Each side brush of a cleaning robot hangs on a vertical spindle, driven from a gearbox above. The user pulls worn brushes off by hand. Heights are above the floor, in mm.

- Drive: an idler, module 0.8, either 54 teeth at 33.6 from the axis or 30 teeth at 24.0. The spindle turns at 14/30 of a 14-tooth driver. Gear space runs from 25.5 to 29.8.
- Bearings: holes of 6.6 at 23.4 to 25.5 and 29.8 to 31.8, and of 6.5 at 10.5 to 13.5. It is put in from above.
- Brush hub: a hexagon socket, 4.7 across flats, from 2.8 to 10.0. Two sprung beads with crests 3.8 apart sit at 8.8.
- 146 rpm, 3 mN·m; about 90 mN·m if a brush jams and the motor stalls.
- Hair, dust and damp below, grease above.
- 400,000 a year, two per robot.

Gear, shaft and brush drive are one acetal moulding, so no joint between them has to carry the 90 mN·m of a jam. The ratio asks for 30 teeth. Rim and hub are joined by a thin web, which keeps the sections even.

The upper journal is 6.4 mm. The shank below tapers from 6.4 to 6.1, so it leaves the mould and drops through its bearings from above. A hexagon 4.6 across flats enters the hub with 0.1 mm of play, and its end is chamfered.

The hub's beads snap into a groove with a 3.7 mm root, whose lower flank slopes 1 in 2 so that the brush pulls off again. Two slides mould it. A core hole runs right through, 3 mm and more above and under 2 below. At the groove that leaves 1 mm of wall, and a jam twists it with about 9.5 MPa, which acetal stands.

The part in FreeCAD (millimetres):

```python
"""Brush spindle."""

import math
import FreeCAD as App
import Part
from FreeCAD import Vector

FINE_DRAFT = 0.6
HUB_TOP = 10.0
HEX_AF = 4.6
HEX_Z = 3.2
DETENT_Z = 8.8
DETENT = 0.4
SPINDLE_D = 6.4
TRAIN_M = 0.8
SPINDLE_TEETH = 30
BACKLASH = 0.16
GEAR_Z = 25.5
GEAR_W = 4.0
FACE_W = 3.6
CASE_TOP = 30.3
CASE_WALL = 1.5
COVER_TOP = CASE_TOP + CASE_WALL


def polar(r, angle):
    return Vector(r * math.cos(math.radians(angle)), r * math.sin(math.radians(angle)), 0)


def turned(*corners):
    """A solid of revolution about Z through corners (r, z)."""
    points = [Vector(r, 0, z) for r, z in corners]
    section = Part.Face(Part.makePolygon(points + points[:1]))
    return section.revolve(Vector(0, 0, 0), Vector(0, 0, 1), 360)


def post(d, root, tip, angle=FINE_DRAFT, lead=0.0):
    """A drafted boss or core pin, d across at its tip, which has a chamfer of lead."""
    spread, way = abs(tip - root) * math.tan(math.radians(angle)), math.copysign(1, tip - root)
    end = [(d / 2, tip - way * lead), (d / 2 - lead, tip)] if lead else [(d / 2, tip)]
    return turned((0, root), (d / 2 + spread, root), *end, (0, tip))


def involute(angle):
    return math.tan(angle) - angle


def teeth_outline(module, teeth):
    """Involute teeth of 20 degrees, thinned by half the backlash; one tooth points along +x."""
    pitch = module * teeth / 2
    base, root, tip = pitch * math.cos(math.radians(20)), pitch - 1.25 * module, pitch + module
    foot = max(base, root)
    radii = (foot, (foot + 2 * pitch + tip) / 4, tip)
    halves = [math.degrees((math.pi * module - BACKLASH) / (4 * pitch) + involute(math.radians(20)) - involute(math.acos(base / r))) for r in radii]
    edges = []
    for k in range(teeth):
        middle, step = 360 * k / teeth, 360 / teeth
        rising = [polar(r, middle - h) for r, h in zip(radii, halves)]
        falling = [polar(r, middle + h) for r, h in zip(radii, halves)][::-1]
        edges.append(Part.Arc(*rising).toShape())
        edges.append(Part.makeLine(rising[-1], falling[0]))
        edges.append(Part.Arc(*falling).toShape())
        gap = [polar(foot, middle + halves[0]), polar(root, middle + halves[0]), polar(root, middle + step - halves[0]), polar(foot, middle + step - halves[0])]
        edges.extend(Part.makePolygon(gap if foot > root else gap[1:3]).Edges)
    return Part.Face(Part.Wire(edges))


def webbed_gear(teeth, hub_r):
    """A toothed rim and a hub, with a thin web in the middle."""
    rim_r, depth = TRAIN_M * (teeth / 2 - 1.25) - 1.6, (FACE_W - 1.4) / 2
    gear = teeth_outline(TRAIN_M, teeth).extrude(Vector(0, 0, FACE_W))
    for face, floor in ((0, depth), (FACE_W, FACE_W - depth)):
        gear = gear.cut(turned((hub_r, face), (hub_r + 0.2, floor), (rim_r - 0.2, floor), (rim_r, face)))
    hub = turned((0, FACE_W), (hub_r, FACE_W), (hub_r - 0.1, GEAR_W), (0, GEAR_W))
    return gear.fuse(hub).removeSplitter()


def hexagon(across_flats):
    corner_r = across_flats / 2 / math.cos(math.radians(30))
    points = [polar(corner_r, 60 * k) for k in range(6)]
    return Part.Face(Part.makePolygon(points + points[:1]))


def detent_groove():
    """The groove round the spindle's hexagon; its flanks, like the hub's beads, slope by 1 in 2."""
    root, outside = HEX_AF / 2 - DETENT - 0.05, 0.6 * HEX_AF
    return turned((outside, DETENT_Z - 2 * (outside - root)), (outside, HUB_TOP), (root + 0.5, HUB_TOP), (root, HUB_TOP - 1), (root, DETENT_Z))


def make_brush_spindle():
    top = COVER_TOP + 0.6
    gear = webbed_gear(SPINDLE_TEETH, SPINDLE_D / 2 + 1).translated(Vector(0, 0, GEAR_Z))
    drive = hexagon(HEX_AF).translated(Vector(0, 0, HEX_Z)).extrude(Vector(0, 0, HUB_TOP - HEX_Z))
    drive = drive.makeChamfer(0.4, [e for e in drive.Edges if e.CenterOfMass.z < HEX_Z + 0.001])
    spindle = gear.multiFuse([
        post(SPINDLE_D, GEAR_Z + GEAR_W, top, 0, lead=0.3),
        post(SPINDLE_D - 0.3, GEAR_Z, HUB_TOP, 0.55),
        drive,
    ]).removeSplitter()
    spindle = spindle.cut(detent_groove())
    spindle = spindle.cut(post(3.0, top, HUB_TOP + 2))
    spindle = spindle.cut(post(1.6, HUB_TOP + 2, HEX_Z))
    return spindle.removeSplitter()


result = make_brush_spindle()
Part.show(result)
```
